- One of two crossed levers of a cuticle nipper: jaw at +y, handle at −y. Datum: pivot axis (z), x toward the handles; mm.
- Its edge meets the other's on y = 0, from (x −17, z 0.5) to (−13.3, 3.85).
- The other lever's web, 2.18 thick and 5.8 wide, passes through it on a 1.96 pin with flush 2.8 heads at z ±2.5. The web's corner, at (5.8, −3.1) when shut, must be stopped after 16°. Before and behind the web that lever is 5 thick again: its shoulders face the joint's ends in two parallel seams, on lines through (±8.17, 0) that lean 28° from y, toward −x at +y. The joint must clear them when shut.
- A return leaf, its back curved to radius 52 about (59.5, 36.4), is held by an M2 screw at (51.8, −15).
- A 1.2 thick latch turns 35° on a 1 mm pin at (79, −10.8) and needs both end stops. Its 0.9 wire spring stands along y, root at (65.8, −16.9).
- Loads: 40 N at x = 59.5, 157 N at the edge, 197 N at the pivot.
- Steam at 134 °C; 20,000 a year.

The web has to pass through this lever, so the joint becomes a box: two 1.4 mm cheeks round a 2.2 mm slot, leaving 0.02 mm of play. Stainless 420 is forged with the joint solid, and the cheeks are bowed open hot once the slot is cut. They are pressed shut hot over the web, before hardening to 52 HRC for the edge. The handle's end, past the leaf's screw, is kept soft, because the latch's wire is crimped in there.

Three passes of an 8 mm radius cutter make the slot. The middle one forms the end that catches the web's corner at 16°. Countersinks in both cheeks take the pin's heads.

The handle's inner face follows the leaf's 52 mm radius, and the 3 mm behind it gives the M2 screw a full thread. Oval sections give the forging draft.

A 1.3 mm slit takes the latch. It is sawn from both faces so that a bridge remains, which ties the two ears and stops the latch both ways. The inner face rises there to leave a wall round the hinge pin. The wire's root stands on the floor of a blind hole.

The model, in FreeCAD:

```python
"""Outer half. With its cheeks pressed shut.

The outline and the handle are drawn with the jaw at -y and the handle at +y, and mirrored at the end.
HINGE, SLOT_CENTRES, WIRE_ROOT and the grooves are given as the finished part lies, jaw at +y.
"""

import FreeCAD as App
import Part
from FreeCAD import Vector
from math import atan2, cos, degrees, pi, radians, sin, sqrt, tan


def polar(length, angle):
    return Vector(length * cos(radians(angle)), length * sin(radians(angle)), 0)


def flip(point):
    return Vector(point.x, -point.y, 0)


POINT = Vector(-17, 0.5, 0)  # x and z of the point
EDGE, EDGE_RISE = 5, 42
HEEL = POINT + polar(EDGE, EDGE_RISE)  # x and z of the edge's rear end
HEEL_FOOT, HEEL_RADIUS = -8.5, 10  # where the heel has fallen back to the joint's face
CHIN = -9.5  # the underside rises from here to the point
FACET = 60  # outer face of the edge, in degrees from the plane in which the edges meet
BEVEL, BEVEL_END = 20, -12.7  # inner face of the edge, and the x at which it ends
NOSE_START = -9.5  # the sides curve in from here
HOLLOW = 1  # half the width of the oval opening
THICK = 5
SLOT = 2.2
HALF_WIDTH, SIDE_TAPER = 2.9, 2  # at the pivot; degrees
SEAM = 8
SEAM_SLANT = 28
GROOVE, CHAMFER = 0.15, 0.25  # the filed lines that mirror the seams; the joint's long edges
SLOT_RADIUS, SLOT_CENTRES = 8, [(-3.2, -4.7), (-0.85, -4.7), (4, 6.7)]  # saw cuts: front end, stop, rear end
ROOT_GAP, CORNER = 0.2, 1.4  # half the gap between the handles' roots; radius of inside corners
ROOT_RELIEF = 0.4  # the outer half's corner at the rear seam lies so much deeper: its radius clears the other's shoulder, and the edges meet first
CREASE, CREASE_ANGLE, CREASE_SLOPE = Vector(11, 2, 0), -35, 40  # where the joint's face falls to the handle
PIVOT_HOLE, PIVOT, PIVOT_SINK = 2, 1.96, 0.4  # the pin slips into the hardened joint
CREST, SPREAD = Vector(59.5, 15.6, 0), 22
BOW_FRONT, BOW_REAR = 52, 36  # radii
BOW_CENTRE, REAR_CENTRE = CREST - Vector(0, BOW_FRONT, 0), CREST - Vector(0, BOW_REAR, 0)
BOW_START = BOW_CENTRE + polar(BOW_FRONT, 90 + SPREAD)
ROOT = BOW_START - polar((BOW_START.y - ROOT_GAP) / sin(radians(SPREAD)), SPREAD)
BREADTH = 7
GRIP = [(0, 3, 1, 4.9), (10, 3.1, 1, 5.1), (21, 3.2, 1, 5.5), (32, 3.1, 1, 6.2), (42, 3, 1, 6.8),
        (51, 3, 1, BREADTH), (58, 2.8, 1, 6.8), (64, 2.5, 1, 6.3)]
PLAIN_END = [(70, 2.2, 1.3, 5.5), (75.2, 2.2, 1.3, 4.8)]
TIP, SECTIONS = 3.5, 30  # length of the rounded end
KNUCKLE_START, KNUCKLE, KNUCKLE_SWEEP = 24, 10, 13  # the inner face rises 0.6 to give the hinge pin a wall
HEEL_SLIT, HEEL_SAW = 1.3, 4  # width; the saw's radius
HEEL_CUTS = [(-1.6, 3.05), (1.2, -3.45), (-1.2, -3.45)]  # the saw's centres from the hinge, along the handle and inward
SCREW_ANGLE = 8.5
SCREW = 2
HINGE_ANGLE, HINGE_DEPTH = 32, 0.75  # degrees past the crest; behind the bow
HINGE = flip(REAR_CENTRE + polar(BOW_REAR + HINGE_DEPTH, 90 - HINGE_ANGLE))
PIN = 1
PIN_HOLE = 1.05
PIN_GRIP = 4.2  # between the feet of the countersinks
WIRE = 0.9  # the latch presses its root onto the floor of a blind hole, whose mouth is crimped on it with a split punch
WIRE_ROOT, WIRE_LEG = Vector(65.8, -16.9, 0), 2.2


def plane(origin, x, normal):
    """The placement that lays x and z along the given directions."""
    return App.Placement(origin, App.Rotation(x, normal.cross(x), normal, "ZXY"))


def lines(points):
    return Part.makePolygon(points).Edges


def arc(start, middle, end):
    return Part.Arc(start, middle, end).toShape()


def prism(edges, length, placement):
    """A closed outline, drawn in x and y, extruded along z and then placed."""
    solid = Part.Face(Part.Wire(edges)).extrude(Vector(0, 0, length))
    solid.Placement = placement
    return solid


def side_at(x):
    return Vector(x, HALF_WIDTH + x * tan(radians(SIDE_TAPER)), 0)


def seam_end(x):
    """Where the V-line that starts at x on the centre line meets the +y side."""
    slant = tan(radians(SEAM_SLANT)) * (1 if x < 0 else -1)
    return side_at((x + HALF_WIDTH * slant) / (1 - slant * tan(radians(SIDE_TAPER))))


def bow(distance):
    """The handle's inner face: the point so far from the root, and the direction there in degrees."""
    straight, front = (BOW_START - ROOT).Length, BOW_FRONT * radians(SPREAD)
    if distance < straight:
        return ROOT + polar(distance, SPREAD), SPREAD
    if distance < straight + front:
        angle = SPREAD - degrees((distance - straight) / BOW_FRONT)
        return BOW_CENTRE + polar(BOW_FRONT, 90 + angle), angle
    angle = -degrees((distance - straight - front) / BOW_REAR)
    return REAR_CENTRE + polar(BOW_REAR, 90 + angle), angle


def handle():
    """The handle as it is forged; its sections lie closer toward the rounded end."""
    rows = GRIP + PLAIN_END
    length = rows[-1][0]
    sections = []
    for k in range(SECTIONS):
        distance = length * sin(radians(90 * k / SECTIONS))
        a, b = next((a, b) for a, b in zip(rows, rows[1:]) if distance < b[0])
        _, thickness, stock, breadth = (u + (v - u) * (distance - a[0]) / (b[0] - a[0]) for u, v in zip(a, b))
        full = (1 - max(0, 1 - (length - distance) / TIP) ** 3) ** 0.5
        point, angle = bow(distance)
        out = polar(1, angle + 90)
        middle = point + out * ((thickness - stock) / 2)
        section = Part.Ellipse(
            middle + Vector(0, 0, -full * breadth / 2),
            middle + out * (full * (thickness + stock) / 2),
            middle,
        )
        # The seam runs along the inner side, which is machined away
        sections.append(Part.Wire([section.toShape(1.5 * pi, 3.5 * pi)]))
    return Part.makeLoft(sections, True, False, False, 8)


def contour():
    """The machined outline: along the inner face from the end, and round the jaw to the handle's back."""
    neck = side_at(CREASE.x)
    back = neck + polar(THICK, SPREAD + 2)
    gap = ROOT_GAP + ROOT_RELIEF
    apex = Vector(SEAM + gap * tan(radians(SEAM_SLANT)), gap, 0)
    shoulder, nose, front = flip(seam_end(SEAM)), flip(side_at(NOSE_START)), seam_end(-SEAM)
    angle = 90 - KNUCKLE_START
    knuckle_centre = REAR_CENTRE + polar(BOW_REAR - KNUCKLE, angle)
    knuckle_end = knuckle_centre + polar(KNUCKLE, angle - KNUCKLE_SWEEP)
    end = knuckle_end + polar(2 * TIP + 1, -KNUCKLE_START - KNUCKLE_SWEEP)
    knuckle_start = REAR_CENTRE + polar(BOW_REAR, angle)
    # The nose is an arc tangent to the side
    point, heel, seam = Vector(POINT.x, 0, 0), Vector(HEEL.x, 0, 0), Vector(-SEAM, 0, 0)
    chord = point - nose
    chord_angle = degrees(atan2(chord.y, chord.x))
    turn = (180 - SIDE_TAPER - chord_angle) / 2
    nose_middle = nose + polar(chord.Length / 2 / cos(radians(turn)), chord_angle + turn)
    edges = lines([end, knuckle_end])
    edges += [
        arc(knuckle_end, knuckle_centre + polar(KNUCKLE, angle - KNUCKLE_SWEEP / 2), knuckle_start),
        arc(knuckle_start, REAR_CENTRE + polar(BOW_REAR, 90 - KNUCKLE_START / 2), CREST),
        arc(CREST, BOW_CENTRE + polar(BOW_FRONT, 90 + SPREAD / 2), BOW_START),
    ]
    edges += lines([BOW_START, ROOT, apex, shoulder, nose])
    edges.append(arc(nose, nose_middle, point))
    edges += lines([point, heel])
    edges.append(arc(heel, Vector((HEEL.x - SEAM) / 2, -HOLLOW, 0), seam))
    edges += lines([seam, front, neck, back, Vector(back.x, 2 * CREST.y, 0), Vector(end.x, 2 * CREST.y, 0), end])
    outline = prism(edges, 2 * BREADTH, App.Placement(Vector(0, 0, -BREADTH), App.Rotation()))
    corner = min(outline.Edges, key=lambda edge: (edge.CenterOfMass - apex).Length)
    return outline.makeFillet(CORNER, [corner])


def side_view():
    """The head, extruded from its outline in x and z: top face, heel, edge and underside."""
    rear, top = 2 * SEAM, THICK / 2
    foot = Vector(HEEL_FOOT, top, 0)
    chord = HEEL - foot
    sagitta = HEEL_RADIUS - sqrt(HEEL_RADIUS ** 2 - chord.Length ** 2 / 4)
    middle = (foot + HEEL) * 0.5 + Vector(-chord.y, chord.x, 0) * (sagitta / chord.Length)
    edges = [arc(foot, middle, HEEL)]
    edges += lines([HEEL, POINT, Vector(CHIN, -top, 0), Vector(rear, -top, 0), Vector(rear, top, 0), foot])
    return prism(edges, 4 * HALF_WIDTH, plane(Vector(0, 2 * HALF_WIDTH, 0), Vector(1, 0, 0), Vector(0, -1, 0)))


def behind_crease():
    """The room behind the slopes from the joint's faces down to the handle."""
    run = THICK / 2 / tan(radians(CREASE_SLOPE))
    start = CREASE - polar(2 * SEAM, CREASE_ANGLE)
    points = [(run, 0), (0, -THICK / 2), (0, -BREADTH), (SEAM, -BREADTH), (SEAM, BREADTH), (0, BREADTH), (0, THICK / 2), (run, 0)]
    return prism(
        lines([Vector(x, y, 0) for x, y in points]),
        4 * SEAM,
        plane(start, polar(1, CREASE_ANGLE + 90), polar(1, CREASE_ANGLE)),
    )


def edge_plane(angle):
    """A plane with its x along the cutting edge, turned about it from the plane in which the edges meet."""
    rise, turn = radians(EDGE_RISE), radians(angle)
    normal = Vector(sin(turn) * sin(rise), cos(turn), -sin(turn) * cos(rise))
    return plane(Vector(POINT.x, 0, POINT.y), Vector(cos(rise), 0, sin(rise)), normal)


def bevel_plane():
    """The edge's inner face, from the place where it ends; x lies level and points to the rear."""
    face = edge_plane(BEVEL)
    end = face.multVec(Vector((BEVEL_END - POINT.x) / cos(radians(EDGE_RISE)), 0, 0))
    normal = face.Rotation.multVec(Vector(0, 0, 1))
    return plane(end, normal.cross(Vector(0, 0, 1)), normal)


def screw_seat(gap):
    """On the screw's axis, so far before the handle's inner face."""
    return BOW_CENTRE + polar(BOW_FRONT - gap, 90 + SCREW_ANGLE)


def rivet(diameter, grip, flare):
    """A shank along z that widens at 90 degrees beyond both ends of its grip."""
    r, z = diameter / 2, grip / 2
    points = [(0, -z - flare), (r + flare, -z - flare), (r, -z), (r, z), (r + flare, z + flare), (0, z + flare), (0, -z - flare)]
    profile = Part.Face(Part.makePolygon([Vector(x, 0, y) for x, y in points]))
    return profile.revolve(Vector(0, 0, 0), Vector(0, 0, 1), 360)


def filed(start, end, depth, reach=1.5):
    """A V-shaped cut of 90 degrees along a line, on both faces of the joint."""
    x = THICK / 2 + reach - depth
    cuts = []
    for middle in (-x, x):
        points = [(middle + reach, 0), (middle, reach), (middle - reach, 0), (middle, -reach), (middle + reach, 0)]
        cuts.append(prism(
            lines([Vector(u, v, 0) for u, v in points]),
            (end - start).Length,
            plane(start, Vector(0, 0, 1), end - start),
        ))
    return cuts


def grooves():
    """The lines on the outer half that mirror the seams, from beyond its side to beyond the V's apex."""
    way, apex = polar(1, 90 - SEAM_SLANT), Vector(SEAM, 0, 0)
    return [((way * 4 - apex) * k, (way * -0.5 - apex) * k) for k in (1, -1)]


def half_body():
    """Jaw, joint block, and a handle with a pin hole and a tapped hole."""
    half = side_view().cut(behind_crease()).fuse(handle())
    # Outline; the handle's back lies inside it and stays as forged
    half = half.common(contour())
    front, rear = side_at(POINT.x), side_at(CREASE.x)
    half = half.cut(filed(front, rear, CHAMFER)).cut(filed(flip(front), flip(rear), CHAMFER))
    # Cutting edge
    facet = Part.makeBox(8 * EDGE, 8 * EDGE, 4 * EDGE, Vector(-4 * EDGE, -4 * EDGE, -4 * EDGE))
    facet.Placement = edge_plane(FACET)
    bevel = Part.makeBox(2 * EDGE, 4 * EDGE, HALF_WIDTH, Vector(-2 * EDGE, -2 * EDGE, 0))
    bevel.Placement = bevel_plane()
    half = half.cut(facet).cut(bevel)
    # Hole for the latch's pin, and tapped hole
    half = half.cut(rivet(PIN_HOLE, PIN_GRIP, PIN).translated(flip(HINGE)))
    return half.cut(Part.makeCylinder(SCREW / 2, THICK + 1, screw_seat(1), polar(1, 90 + SCREW_ANGLE)))


half = half_body().mirror(Vector(0, 0, 0), Vector(0, 1, 0))
for x, y in SLOT_CENTRES:
    half = half.cut(Part.makeCylinder(SLOT_RADIUS, SLOT, Vector(x, y, -SLOT / 2)))
for start, end in grooves():
    half = half.cut(filed(start, end, GROOVE))
half = half.cut(rivet(PIVOT_HOLE, THICK - 2 * PIVOT_SINK, PIVOT))
for x, y in HEEL_CUTS:
    saw = Part.makeCylinder(HEEL_SAW, HEEL_SLIT, Vector(x, y, -HEEL_SLIT / 2))
    saw.Placement = plane(HINGE, polar(1, HINGE_ANGLE), Vector(0, 0, 1))
    half = half.cut(saw)
half = half.cut(Part.makeCylinder(WIRE / 2, WIRE_LEG, WIRE_ROOT, Vector(0, 1, 0)))

result = half.removeSplitter()
Part.show(result)
```
